- The outer body of a right prosthetic foot, size 26: 260 mm long, 10 mm heel, natural looks with toes. It cushions each step and fills the shoe.
- Datum: back of the heel, ankle centre line, floor under the ball.
- Inside lies a metal leaf from 19 to 228 mm, 52 to 62 mm wide. A 6 mm slit from 111 mm on splits it into two prongs; the outer one ends at 218 mm. Its underside is 45 mm up at the heel and 9 mm up from 192 mm on. A soft heel wedge under it reaches down to 17 mm. Under each prong's tip lies a rubber pad, 22 × 24 mm and 1.5 mm thick, which stands 2 mm past the tip.
- The ankle sits on the leaf's bare oval seat, 74 × 44 mm, centred at 63 mm, 54 mm up. It is 46 mm wide, flexes 15° toe down and 5° toe up, and leans and twists 7° each way.
- A rim clip enters from above at 94 mm height, centred at 64.5 mm: skirt 93 × 55 mm, 8 mm deep, with 1.3 mm barbs whose shoulders lie 4.5 mm down.
- An M10 bolt with a 20 mm washer comes up through the sole at 66 mm and bears on the leaf's 25 mm boss, 40 mm up; a soft plug, 28 mm across and 8 mm thick, closes the hole.
- 1,350 N at heel and toes; sweat and rain. 3,000 a year.

The body must bend with the leaf and feel like a foot, so it is self-skinning polyurethane foam of about 45 Shore A, poured round the finished core. That locks the leaf in with no joint to work loose. The mould parts at the foot's widest line; one half forms the ankle's well and the other the bolt hole.

About 7 mm of foam lies under the heel wedge. The big toe runs 32 mm past the leaf's tip, so the toe ends stay soft. Five toes with sunken nails give the looks.

The well's mouth is about 0.6 mm a side smaller than the clip's skirt, so the foam grips it, and a groove catches the barbs. The well's floor stands 2 mm proud of the seat and about 0.5 mm clear of the ankle. The sole hole is 22 mm wide for the washer, then 25 mm at the bottom, which squeezes the plug by 3 mm.

CAD program (CadQuery, mm):

```python
"""Foam foot."""

import math
import cadquery as cq

HEEL_RISE = 10
ANKLE_X = 66
RIM_X, RIM_Z, RIM_FULLNESS = 64.5, 94, 2.15
ROW_PITCH = 20
LAST = [
    (-30, 29, 10, 66, 0, 34, 2.1, 2.4, 2.7),
    (-32, 33, 10, 73, 0, 32, 2.1, 2.5, 2.8),
    (-34, 34, 10, 77, 1, 29, 2.1, 3.0, 2.6),
    (-36, 34, 10, 83, 3, 25, 2.1, 3.2, 2.2),
    (-41, 34, 7, 84, 6, 21, 2.1, 3.6, 2.0),
    (-47, 35, 4, 78, 8, 17, 2.0, 3.8, 2.0),
    (-51, 36, 1, 64, 10, 14, 2.0, 3.8, 2.2),
    (-52, 38, 0, 50, 10, 12, 2.1, 3.8, 2.8),
    (-50, 40, 0, 38, 11, 11, 2.2, 3.4, 3.2),
    (-39, 38, 1, 25, 11, 11, 2.3, 3.2, 3.2),
    (-27, 33, 1, 18, 8, 11, 2.3, 3.0, 3.0),
]
LAST_ROUND, LAST_END, END_FULLNESS = 32, 237, 2.2
TOES = [
    (260, 17, [(12, 38, 2, 33), (13, 39, 1, 28), (13, 39, 1, 27), (12, 39, 3, 28)]),
    (259, 15, [(-10, 12, 3, 33), (-9, 13, 2, 29), (-9, 15, 2, 26), (-8, 17, 3, 24)]),
    (252, 15, [(-24, -4, 3, 33), (-25, -4, 2, 30), (-27, -4, 2, 26), (-27, -4, 2, 21)]),
    (237, 14, [(-36, -18, 3, 33), (-38, -20, 2, 31), (-42, -22, 1, 26), (-43, -23, 2, 18)]),
    (214, 12, [(-47, -30, 4, 28), (-52, -34, 2, 29), (-53, -36, 1, 26), (-52, -38, 1, 20)]),
]
TOE_L, TOE_ROOT, TOE_WIDEST, TOE_FULLNESS = 70, 30, 0.38, (2.2, 2.6, 2.6)
LEG_X, LEG_HALF_L, LEG_HALF_W, LEG_FADE = 62, 49, 31.5, 19
INSTEP_BLEND, ROOT_BLEND, WEB_BLEND, CREASE_BLEND = 36, 10, 26, 2.5
PROFILE_POINTS, PROFILE_STEP, CURVE_WEIGHT, TOE_FAN = 56, 1.5, 14, (-19, 11)
NAILS = [(245.5, 24.5, 15, 17), (251, 3, 10, 12), (243.5, -16.5, 10, 12), (230.5, -34.5, 7.5, 9), (208.5, -46.5, 6, 7)]  # x, y, length, width
NAIL_BED, NAIL_GROOVE, NAIL_ROOT, NAIL_EDGE, NAIL_FULLNESS = 0.9, 0.7, -0.5, 0.3, 2.5
OPENING_HALF_L = 45
OPENING_HALF_W = 26
CLIP_CROWN = 2.4
CLIP_WALL = 1.6
CLIP_DEPTH = 8
CLIP_DRAFT = 1.5
BARB, BARB_H, BARB_RAMP, CLIP_GRIP = 1.3, 3.5, 2.5, 0.7  # the clip's barbs, and how much tighter the foam is than the clip
SEAT_Z, SEAT_H, SEAT_FILLET = 54, 3, 2.8  # top of the ankle's seat, its height over the leaf and the fillet round its foot
FLOOR_RISE, FLOOR_GAP = 2, 0.8  # the foam stands a little proud round the seat, clear of the ankle's base
BOSS_D = 25
BOSS_H = 5
BLADE_T, BLADE_TIP_T, BLADE_TIP_Z = 6, 4.7, 9
BLADE_TAPER = [(113, 14), (138, 9.4), (160, 7.3), (180, 5.9), (200, 5)]  # x and thickness, for an even stress at toe-off
BLADE_Z = SEAT_Z - SEAT_H - BLADE_T
BLADE_HEEL, BLADE_KNEE, BLADE_BELLY, BLADE_SHOULDER, BLADE_BALL, BLADE_TIPS = 17, 80, (100, 36), 104, 192, (218, 228)
BLADE_HALF_W, BLADE_EDGES, BLADE_FLARE, BLADE_TIP_R, BLADE_DRAFT = 28, (-33, 29), 165, 7, 3
SLIT_X, SLIT_Y, SLIT_W = 114, -2, 6  # it ends ahead of the seat, where the leaf is thickest
PAD_L, PAD_W, PAD_T, PAD_R, PAD_PROUD = 22, 24, 1.5, 8, 2
CUSHION_X, CUSHION_HALF_W, CUSHION_H, CUSHION_DRAFT = (14, 50), 21, (28, 21), 5
SOLE_HOLE_D = 22
PLUG_SEAT_D = 25
PLUG_H = 8
BASE_X, BASE_HALF_L = -2.8, 36.8
BASE_HALF_W, BASE_FULLNESS = 22, 2.6
EDGE_R = 0.8
KEY_X, KEY_L, KEY_H = 17, 8, 5
KEY_Y, KEY_W, KEY_PLAY, NOTCH_R = 14.5, 3, 0.2, 1.5  # the seat's keys stand in the base's notches
LEAD_IN = 0.4
KEY_PLACES = [(ANKLE_X + KEY_X, side * (KEY_Y + KEY_PLAY + KEY_W / 2)) for side in (-1, 1)]
BOSS_Z = BLADE_Z - BOSS_H
PAD_PLACES = [(tip + PAD_PROUD - PAD_L / 2, (edge + SLIT_Y + math.copysign(SLIT_W / 2, edge)) / 2) for tip, edge in zip(BLADE_TIPS, BLADE_EDGES)]
FAR = 60


def tan(degrees):
    return math.tan(math.radians(degrees))


def polar(r, degrees):
    return r * math.cos(math.radians(degrees)), r * math.sin(math.radians(degrees))


def oval(half_l, half_w, fullness, x=0, z=0):
    """A level oval, fuller than an ellipse."""
    points = []
    for k in range(32):
        c, s = polar(1, 180 + k * 360 / 32)
        r = (abs(c) ** fullness + abs(s) ** fullness) ** (-1 / fullness)
        points.append(cq.Vector(x + half_l * r * c, half_w * r * s, z))
    return cq.Wire.assembleEdges([cq.Edge.makeSpline(points, periodic=True, parameters=list(range(33)))])


def base_outline(grown, z, x=0):
    """The plan of the ankle's base, and of the seat that it stands on."""
    return oval(BASE_HALF_L + grown, BASE_HALF_W + grown, BASE_FULLNESS, x + BASE_X, z)


def faired(rows, place):
    """The section at a place between evenly spaced rows, on a cubic B-spline that they guide."""
    k, f = math.floor(place), place % 1
    near = (rows[min(max(k + i, 0), len(rows) - 1)] for i in (-1, 0, 1, 2))
    p, q, s = (1 - f) ** 3 / 6, (3 * f**3 - 6 * f * f + 4) / 6, f**3 / 6
    return [p * a + q * b + (1 - p - q - s) * c + s * d for a, b, c, d in zip(*near)]


def off_section(y, z, end, y0, y1, z0, z1, crest, mid, above, outer, inner):
    """How far a point lies outside a section, which closes as end goes from 0 to 1."""
    across, up = (y - crest) / ((y1 if y > crest else y0) - crest), (z - mid) / ((z1 if z > mid else z0) - mid)
    n = above if z > mid else inner if y > crest else outer
    return (((across**n + up**n) ** (END_FULLNESS / n) + max(end, 0) ** END_FULLNESS) ** (1 / END_FULLNESS) - 1) * math.sqrt((y1 - y0) * (z1 - z0)) / 2


def blend(a, b, width):
    """Two bodies joined by a fillet of that width."""
    return min(a, b) - max(width - abs(a - b), 0) ** 3 / (6 * width**2)


def off_skin(x, y, z, crease):
    last = off_section(y, z, 1 - min(x, LAST_END - x) / LAST_ROUND, *faired(LAST, x / ROW_PITCH - 1))
    leg = ((abs((x - LEG_X) / LEG_HALF_L) ** RIM_FULLNESS + abs(y / LEG_HALF_W) ** RIM_FULLNESS) ** (1 / RIM_FULLNESS) - 1) * LEG_HALF_W + (max(RIM_Z - z, 0) / LEG_FADE) ** 3
    toes = math.inf
    for tip, nose, rows in TOES:
        if tip - x < 2 * TOE_L:
            y0, y1, z0, z1 = faired(rows, (x - tip + TOE_L) / ROW_PITCH)
            end = max(1 - (tip - x) / nose, (tip - TOE_L - x) / TOE_ROOT)
            toes = blend(toes, off_section(y, z, end, y0, y1, z0, z1, (y0 + y1) / 2, z0 + TOE_WIDEST * (z1 - z0), *TOE_FULLNESS), crease)
    return blend(blend(last, leg, INSTEP_BLEND), toes, ROOT_BLEND)


def moved(point, way, by):
    return [p + by * w for p, w in zip(point, way)]


def down_to_skin(point, way, crease=CREASE_BLEND):
    """How far the skin lies under a point, against that way."""
    depth = 0
    while abs(off := off_skin(*moved(point, way, -depth), crease)) > 0.004:
        depth += 0.6 * off
    return depth


def outward(point, ways):
    """The webbed skin's normal in the given directions, and how far the point stands off along it."""
    off = off_skin(*point, WEB_BLEND)
    slopes = [(off_skin(*moved(point, way, 0.01), WEB_BLEND) - off) / 0.01 for way in ways]
    steep = math.hypot(*slopes)
    return [sum(s * way[i] for s, way in zip(slopes, ways)) / steep for i in range(3)], off / steep


def profile(angle):
    """One upright section about the ankle's axis, from the rim to the sole's hole, with the toes still webbed: points, normals and the creases' depth under them."""
    out, up, axis = (*polar(1, angle), 0), (0, 0, 1), (ANKLE_X, 0, RIM_Z)
    line, run = [moved(axis, out, -down_to_skin(axis, out))], [0]
    normal = outward(line[0], (out, up))[0]
    while (left := math.dist(line[-1][:2], axis[:2]) - SOLE_HOLE_D / 4) > 0.05:
        step = min(PROFILE_STEP, left)
        ahead = moved(moved(line[-1], out, step * normal[2]), up, -step * (normal[0] * out[0] + normal[1] * out[1]))
        before, (normal, off) = normal, outward(ahead, (out, up))
        line.append(moved(ahead, normal, -off))
        run.append(run[-1] + step * (1 + 0.6 * normal[2]) * max(1, ahead[0] / TOE_L - 1) + CURVE_WEIGHT * math.dist(before, normal))
    stations = [(line[0], up, 0)]
    for k in range(1, PROFILE_POINTS):
        at = run[-1] * k / PROFILE_POINTS
        i = sum(r <= at for r in run) - 1
        point = [a + (b - a) * (at - run[i]) / (run[i + 1] - run[i]) for a, b in zip(line[i], line[i + 1])]
        normal = outward(point, ((1, 0, 0), (0, 1, 0), up))[0]
        stations.append((point, normal, down_to_skin(point, normal)))
    return [*stations, (moved((ANKLE_X, 0, HEEL_RISE), out, SOLE_HOLE_D / 4), up, 0)]


def skin():
    """The smooth foot, lofted through a fan of sections that lie closest over the toes."""
    angles = [-180]
    while angles[-1] < 176:
        angles.append(angles[-1] + min(0.38 + 0.13 * max(TOE_FAN[0] - angles[-1], angles[-1] - TOE_FAN[1], 0), 9))
    fan = [profile((a + 180) * 360 / (angles[-1] + 180) - 180) for a in angles[:-1]]
    sections = []
    for left, middle, right in zip(fan[-1:] + fan, fan, fan[1:] + fan[:1]):
        points = [cq.Vector(*moved(p, n, -(a[2] + 2 * depth + b[2]) / 4)) for a, (p, n, depth), b in zip(left, middle, right)]
        sections.append(cq.Wire.assembleEdges([cq.Edge.makeSpline(points, parameters=list(range(len(points))))]))
    side = cq.Workplane(obj=cq.Solid.makeLoft([*sections, sections[0]])).faces("%BSPLINE").val()
    ends = [cq.Face.makeFromWires(cq.Wire.assembleEdges([edge])) for edge in side.Edges() if edge.IsClosed()]
    return cq.Solid.makeSolid(cq.Shell.makeShell([side, *ends]))


def nail(x, y, length, width, root, edge, way):
    """A nail's outline, drawn up or down by way from a face that follows the toe; root and edge are that face's heights over the skin."""
    top = lambda u, v: SEAT_Z - down_to_skin((x + u * length, y + v * width, SEAT_Z), (0, 0, 1))
    spots = (-0.52, -0.26, 0, 0.26, 0.52)
    crown = [[cq.Vector(x + u * length, y + v * width, top(u, 0) + top(0, v) - top(0, 0) + (root + edge) / 2 + u * (edge - root)) for v in spots] for u in spots]
    slab = cq.Solid.extrudeLinear(cq.Face.makeSplineApprox(crown, minDeg=3, maxDeg=4), cq.Vector(0, 0, way))
    outline = oval(length / 2, width / 2, NAIL_FULLNESS, x).translate(cq.Vector(0, y, 0))
    return slab.intersect(cq.Solid.extrudeLinear(outline, [], cq.Vector(0, 0, SEAT_Z)))


def rim_section(z, grown):
    """The opening's oval, grown by that much, at a height over the foam's rim."""
    return oval(OPENING_HALF_L + grown, OPENING_HALF_W + grown, RIM_FULLNESS, z=z)


def drafted(z, grown):
    return rim_section(z, grown + z * tan(CLIP_DRAFT))


def barb_sections(tight):
    """A barb from the flange down: its stem, its shoulder and its lead-in. Above and below its groove the foam is that much tighter."""
    shoulder = BARB_H - CLIP_DEPTH
    return [rim_section(CLIP_CROWN + 1, CLIP_WALL - 0.1 - tight), rim_section(shoulder, CLIP_WALL + 0.05 - tight), rim_section(shoulder - 0.3, CLIP_WALL + BARB),
            rim_section(BARB_RAMP - CLIP_DEPTH, CLIP_WALL + BARB - 0.05), rim_section(-CLIP_DEPTH, CLIP_WALL - tight)]


def well():
    """The room for the ankle, with the groove that the clip's barbs catch in, and a recess in its floor that leaves the seat bare."""
    room = cq.Solid.makeLoft([*barb_sections(CLIP_GRIP), drafted(SEAT_Z + FLOOR_RISE - RIM_Z, CLIP_WALL - CLIP_GRIP)], True)
    recess = cq.Solid.makeLoft([base_outline(FLOOR_GAP + z * tan(CLIP_DRAFT), SEAT_Z + z - RIM_Z, ANKLE_X - RIM_X) for z in (0, 2 * FLOOR_RISE)])
    return cq.Workplane(obj=room).union(recess).translate((RIM_X, 0, RIM_Z))


def outer_foot():
    beds = [nail(*size, -NAIL_BED, -NAIL_BED, 8) for size in NAILS]
    nails = [nail(x, y, length - 2 * NAIL_GROOVE, width - 2 * NAIL_GROOVE, NAIL_ROOT, NAIL_EDGE, -3) for x, y, length, width in NAILS]
    return cq.Workplane(obj=skin().cut(*beds).fuse(*nails).clean())


def sole_hole():
    """The way to the bolt, with a shoulder for the plug."""
    axis = cq.Workplane("XY", origin=(ANKLE_X, 0, 0))
    return axis.circle(SOLE_HOLE_D / 2).extrude(BOSS_Z).union(
        cq.Workplane("XY", origin=(ANKLE_X, 0, 0)).circle(PLUG_SEAT_D / 2).extrude(HEEL_RISE + PLUG_H)
    )


def foot_core():
    """All that stands in the mould when the foot is foamed, as one body."""
    return split_blade().union(heel_wedge()).union(pads())


def blade_underside():
    return (
        cq.Workplane("XZ")
        .moveTo(0, BLADE_Z)
        .lineTo(BLADE_KNEE, BLADE_Z)
        .spline([BLADE_BELLY, (BLADE_BALL, BLADE_TIP_Z)], tangents=[(1, 0), (1, 0)], includeCurrent=True)
        .lineTo(BLADE_TIPS[1] + 1, BLADE_TIP_Z)
    )


def rounded(corners, radii):
    """A closed outline with an arc of its own radius at each corner."""
    arcs = []
    for before, corner, after, r in zip(corners[-1:] + corners, corners, corners[1:] + corners[:1], radii):
        a, b = (before - corner).normalized(), (after - corner).normalized()
        half = a.getAngle(b) / 2
        setback = r / math.tan(half)
        arcs.append((corner + a * setback, corner + (a + b).normalized() * (r / math.sin(half) - r), corner + b * setback))
    edges = []
    for last, arc in zip(arcs[-1:] + arcs, arcs):
        if (arc[0] - last[2]).Length > 1e-6:
            edges.append(cq.Edge.makeLine(last[2], arc[0]))
        edges.append(cq.Edge.makeThreePointArc(*arc))
    return cq.Wire.assembleEdges(edges)


def blade_plan(z):
    """The outline with both tips, narrowing upward by the draft; the outer prong ends within the slit's width."""
    inset = (z - BLADE_TIP_Z) * tan(BLADE_DRAFT)
    sides = []
    for tip, edge, side in zip(BLADE_TIPS, BLADE_EDGES, (-1, 1)):
        waist, outer = side * (BLADE_HALF_W - inset), edge - side * inset
        sides.append([(BLADE_HEEL + inset, waist), (BLADE_SHOULDER, waist), (BLADE_FLARE, outer), (tip - inset, outer), (tip - inset, SLIT_Y - SLIT_W / 6 + inset)])
    radii = (BLADE_HALF_W - 3 - inset, FAR, FAR, BLADE_TIP_R - inset)
    corners = [cq.Vector(x, y, z) for x, y in (*sides[0], *sides[1][::-1])]
    return rounded(corners, [*radii, SLIT_W / 2 + inset, BLADE_TIP_R - inset, *radii[::-1]])


def over_underside(x, thickness):
    """The point at that thickness over the blade's underside, square to it at x."""
    if x >= BLADE_BALL:
        return x, BLADE_TIP_Z + thickness
    curve = blade_underside().ctx.pendingEdges[1]
    low, high = 0.0, 1.0
    for _ in range(40):
        middle = (low + high) / 2
        if curve.positionAt(middle).x < x:
            low = middle
        else:
            high = middle
    at, along = curve.positionAt(low), curve.tangentAt(low)
    return at.x - thickness * along.z, at.z + thickness * along.x


def blade_blank():
    """The leaf with the ankle's seat on top and the bolt's boss below."""
    top, front = BLADE_Z + BLADE_T, BLADE_TIPS[1] + 1
    back = [over_underside(x, thickness) for x, thickness in BLADE_TAPER]
    plan = cq.Solid.makeLoft([blade_plan(BLADE_TIP_Z - 1), blade_plan(top + 1)], True)
    side = (
        blade_underside()
        .moveTo(0, BLADE_Z)
        .lineTo(0, top)
        .lineTo(BLADE_SHOULDER, top)
        .spline([*back, (front, BLADE_TIP_Z + BLADE_TIP_T)], tangents=[(1, 0), (1, 0)], includeCurrent=True)
        .lineTo(front, BLADE_TIP_Z)
        .wire()
        .extrude(FAR, both=True)
    )
    seat = cq.Solid.makeLoft([base_outline((SEAT_Z - z) * tan(BLADE_DRAFT), z, ANKLE_X) for z in (top - 1, SEAT_Z)])
    boss = cq.Workplane("XY", origin=(ANKLE_X, 0, BOSS_Z)).circle(BOSS_D / 2).extrude(BOSS_H + 1, taper=-BLADE_DRAFT)
    seat_foot = cq.selectors.BoxSelector(
        (BLADE_HEEL + 5, -BASE_HALF_W - 2, top - 0.1), (BLADE_SHOULDER - 2, BASE_HALF_W + 2, top + 0.1), boundingbox=True
    )
    boss_r = BOSS_D / 2 + 1
    boss_root = cq.selectors.BoxSelector(
        (ANKLE_X - boss_r, -boss_r, BLADE_Z - 0.1), (ANKLE_X + boss_r, boss_r, BLADE_Z + 0.1), boundingbox=True
    )
    return (
        cq.Workplane(obj=plan)
        .intersect(side)
        .union(seat)
        .edges(seat_foot)
        .fillet(SEAT_FILLET)
        .union(boss)
        .edges(boss_root)
        .fillet(EDGE_R)
    )


def seat_keys():
    return (
        cq.Workplane("XY", origin=(0, 0, SEAT_Z))
        .pushPoints(KEY_PLACES)
        .rect(KEY_L - KEY_PLAY, KEY_W)
        .extrude(KEY_H - NOTCH_R)
        .edges("|Z")
        .fillet(EDGE_R)
        .faces(">Z")
        .edges()
        .chamfer(LEAD_IN)
    )


def split_blade():
    slit = (
        cq.Workplane("XY", origin=(BLADE_TIPS[1], SLIT_Y, 0))
        .slot2D(2 * (BLADE_TIPS[1] - SLIT_X) + SLIT_W, SLIT_W)
        .extrude(FAR)
    )
    return blade_blank().union(seat_keys()).cut(slit)


def heel_wedge():
    back, front = CUSHION_X
    plan = (
        cq.Sketch()
        .rect(front - back, 2 * CUSHION_HALF_W)
        .vertices("<X")
        .fillet(CUSHION_HALF_W - 2)
        .reset()
        .vertices(">X")
        .fillet(5)
        .reset()
    )
    middle, rise = BLADE_Z - CUSHION_H[1], FAR * tan(20)
    under = (
        cq.Workplane("XZ")
        .polyline([(front - FAR, middle - rise), (front + FAR, middle - rise), (front + FAR, middle + rise)])
        .close()
        .extrude(FAR, both=True)
    )
    return (
        cq.Workplane("XY", origin=((back + front) / 2, 0, BLADE_Z))
        .placeSketch(plan)
        .extrude(-CUSHION_H[0], taper=CUSHION_DRAFT)
        .cut(under)
        .edges()
        .filter(lambda e: e.BoundingBox().zmax < BLADE_Z - 1)
        .fillet(3)
    )


def pads():
    return (
        cq.Workplane("XY", origin=(0, 0, BLADE_TIP_Z - PAD_T))
        .pushPoints(PAD_PLACES)
        .rect(PAD_L, PAD_W)
        .extrude(PAD_T)
        .edges("|Z")
        .fillet(PAD_R)
    )


result = outer_foot().cut(well()).cut(sole_hole()).cut(foot_core())
```
